Metal-cased power modules slide into a steel cage and must be earthed to it before their connector mates. A sprung contact on each wide face of the module does this and takes up the side play.

- Seat: a flat recess in the module's face, 17.5 mm along the sliding direction, 61 mm across it, 0.3 mm deep
- Gap from the module's face to the cage wall: 0.6 mm. Between two modules it is 1.2 mm, and there two contacts press on each other.
- Total force per contact: 5 to 15 N, spread over at least eight points
- The module enters rear end first and comes out the same way; the contact must not catch in either direction
- Indoor air, many years under load
- 80,000 a year

I choose a slotted bow of hard stainless 301 strip, 0.08 mm thick, from a progressive die. It springs, resists corrosion and needs no plating.

Its working height is 0.3 + 0.6 = 0.9 mm. It is bent to 1.3 mm, so fitting presses it by 0.4 mm. Nine slots, 1 mm wide, part the bow into ten fingers with 50 mm of width in all. The bow is a beam on a 12 mm span; the stuck spine clamps one end and the other only rests. So F = 768EIδ / 7L³ = 768 x 190,000 x 0.00213 x 0.4 / (7 x 1728) = 10 N. The force goes with the cube of the thickness, so 0.1 mm strip would press with 10 / 0.8³ = 20 N, 5 N more than the 15 N allowed. The bending stress is highest beside the spine, at about 430 MPa, low for hard strip.

Only the 3.5 mm spine is stuck down, with conductive adhesive, along the edge that faces the module's rear. The spine therefore leads on the way in, and the bow rises gently behind it. The other edge is free to slide as the bow flattens. The strip is 15.5 mm long in its 17.5 mm recess, which leaves room for that.

CAD program (OpenSCAD, mm):

```openscad
/*
EMI strip. A slotted bow that is stuck down by its spine, at the rear; its free edge slides in the recess.
*/

$fn = 96;

STRIP_L = 59;
STRIP_T = 0.08;  // presses with 10 N; 0.1 would give 20 N, over the 15 N allowed
STRIP_SPINE = 3.5;
STRIP_SPAN = 12;
STRIP_FINGERS = 10;
STRIP_H = 0.9;  // as it sits, pressed; the die bends it to 1.3
BEND_R = 0.5;  // at the middle of the thickness

start = (STRIP_SPINE - STRIP_SPAN) / 2;
low = STRIP_T / 2;
middle = start + STRIP_SPAN / 2;
end = start + STRIP_SPAN;
slope = atan2(STRIP_H - 2 * low, STRIP_SPAN / 2);

// The sharp corners of the section, on its two sides
shift = low * tan(slope / 2);
rise = low / cos(slope);
foot_under = [start + shift, 0];
foot_over = [start - shift, STRIP_T];
top_under = [middle, STRIP_H - low - rise];
top_over = [middle, STRIP_H - low + rise];
dx = low * sin(slope);
dz = low * cos(slope);

// Points of the arc that rounds a corner, from angle a to angle b
function bend(corner, radius, a, b, steps = 6) =
    let (
        mid = (a + b) / 2,
        centre = corner - radius / cos((b - a) / 2) * [cos(mid), sin(mid)]
    )
    [for (i = [0 : steps])
        let (angle = a + (b - a) * i / steps)
        centre + radius * [cos(angle), sin(angle)]];

module section() {
    polygon(concat(
        [[start - STRIP_SPINE, 0]],
        bend(foot_under, BEND_R + low, -90, slope - 90),
        bend(top_under, BEND_R - low, 90 + slope, 90 - slope),
        [[end - dx, low - dz], [end + dx, low + dz]],
        bend(top_over, BEND_R + low, 90 - slope, 90 + slope),
        bend(foot_over, BEND_R - low, slope - 90, -90),
        [[start - STRIP_SPINE, STRIP_T]]
    ));
}

module strip() {
    rotate([90, 0, 0])
        linear_extrude(height = STRIP_L, center = true)
            section();
}

module slots() {
    for (i = [1 : STRIP_FINGERS - 1])
        translate([middle, (i / STRIP_FINGERS - 0.5) * STRIP_L, STRIP_H])
            cube([STRIP_SPAN - 2, 1, 2 * STRIP_H], center = true);
}

difference() {
    strip();
    slots();
}
```
